Needed: a closure for each unused cable window of a battery switch, 400,000 a year. The installer removes it by hand where a cable enters. Heights are from the window's foot, depths from the housing's outer face.

1. The window is 46 mm wide at the foot and nearly straight up to 18.5 mm. It then narrows to 31.5 mm at its top, 23.1 mm up. The four corners at these two heights are rounded to a radius of 3 mm.
2. A groove runs round the sides and top, 1.2 mm beyond the window's edge. It begins 1.2 mm deep. Its rear wall is 3 mm deep at the foot and leans outwards by 1.5° going up. Only the straight sides have this wall; above them the groove is open to the housing's inside.
3. Both sides of the groove have a seat 0.3 mm deep, about 1.5 mm above the foot.
4. The plate enters from the foot. It must not drop out before the back cover shuts it in, yet come out with a few newtons.

Because the plate slides in from the foot, its tongue can follow the whole groove, with 0.15 mm of play. It is moulded in PA6-GF30, and one shape serves all four windows. Its back leans like the groove, from 2.85 mm thick at the foot to about 2.2 mm at the top, so it runs in freely.

The hold comes from the plate itself. A slit 1 mm wide behind the front skin frees the lowest 10.5 mm of the tongue on each side as a sprung foot about 1 mm thick. A nub on each foot clicks into the groove's seat. Bending it in by 0.3 mm strains the foot by just under 0.6%. The long slope above the nub eases it in.

To pull the plate out, both feet must bend as the nubs' 45° lower flanks slide over the seats' edges. With friction of 0.3 I estimate 3 N for moist nylon and 5 N for dry, still to be tested. With feet only 8.5 mm long it would be 7 N and 11 N, more than the few newtons asked, so the slits and the wider seam beside them are 10.5 mm long. The front skin covers most of each slit from outside.

The part in build123d (millimetres):

```python
"""Side plate."""

from math import radians, tan
from build123d import *

DRAFT = 0.5
PLAY = 0.15
BREAK = 0.3
EDGE = 1
SIDE_DRAFT = 1
BARB_LEAD = 2
WINDOW_W, WINDOW_H, WINDOW_SIDE, WINDOW_TOP, WINDOW_R = 46, 23.1, 18.5, 31.5, 3
PANEL_T, TONGUE, TONGUE_T = 1.2, 1.2, 1.8
FINGER_L, SEAM_W = 10.5, 0.5  # the seam widens beside the sprung foot of each tongue
FINGER_T, SLIT_W, NUB, NUB_AT = 1, 1, 0.25, 1.5  # a plate pulls out at about 3 to 5 N; with FINGER_L = 8.5 it would take 7 to 11 N
LEAN = tan(radians(DRAFT))


def level(z):
    return Plane.XY.offset(z)


def window_plate(gap):
    """What fills a cable window and its groove, less a gap; the outer face is z = 0."""
    with BuildPart() as plate:
        for grow, front, back in ((-gap, 0, PANEL_T + gap), (TONGUE - gap, PANEL_T + gap, PANEL_T + TONGUE_T)):
            with BuildSketch(level(-front)) as outline:
                half = [(WINDOW_W / 2, -TONGUE), (WINDOW_W / 2 - 2 * LEAN * WINDOW_SIDE, WINDOW_SIDE), (WINDOW_TOP / 2, WINDOW_H)]
                Polygon(*half, *[(-x, y) for x, y in reversed(half)], align=None)
                fillet(outline.vertices().sort_by(Axis.Y)[2:], WINDOW_R)
                if grow:
                    offset(amount=grow)
                if front:  # nubs that click into the groove's floor, with a long lead-in above
                    tip = WINDOW_W / 2 + TONGUE + NUB
                    nub = [(tip - EDGE, NUB_AT - EDGE), (tip, NUB_AT), (tip, NUB_AT + BREAK), (tip - EDGE, NUB_AT + BREAK + BARB_LEAD)]
                    Polygon(*nub, *[(-x, y) for x, y in reversed(nub)], align=None)
                split(bisect_by=Plane.XZ, keep=Keep.BOTTOM)
            extrude(amount=front - back)
        split(bisect_by=Plane(Pos(Z=gap - PANEL_T - TONGUE_T) * Rot(X=SIDE_DRAFT + DRAFT)))  # wedge, for the groove's draft
    return plate.part


blank, finger_x = window_plate(PLAY), WINDOW_W / 2 + TONGUE - 2 * PLAY - FINGER_T
with BuildPart() as plate:
    add(blank)
    with BuildSketch(level(PLAY - PANEL_T)), GridLocations(2 * finger_x - SLIT_W, 0, 2, 1):  # slits that free the sprung feet
        Rectangle(SLIT_W, 2 * FINGER_L)
    extrude(amount=-PANEL_T - TONGUE_T, mode=Mode.SUBTRACT)
    with BuildSketch(), GridLocations(WINDOW_W, 0, 2, 1):  # wider seam
        Rectangle(2 * SEAM_W, 2 * FINGER_L)
    extrude(amount=-PANEL_T - PLAY, mode=Mode.SUBTRACT)

result = plate.part
```
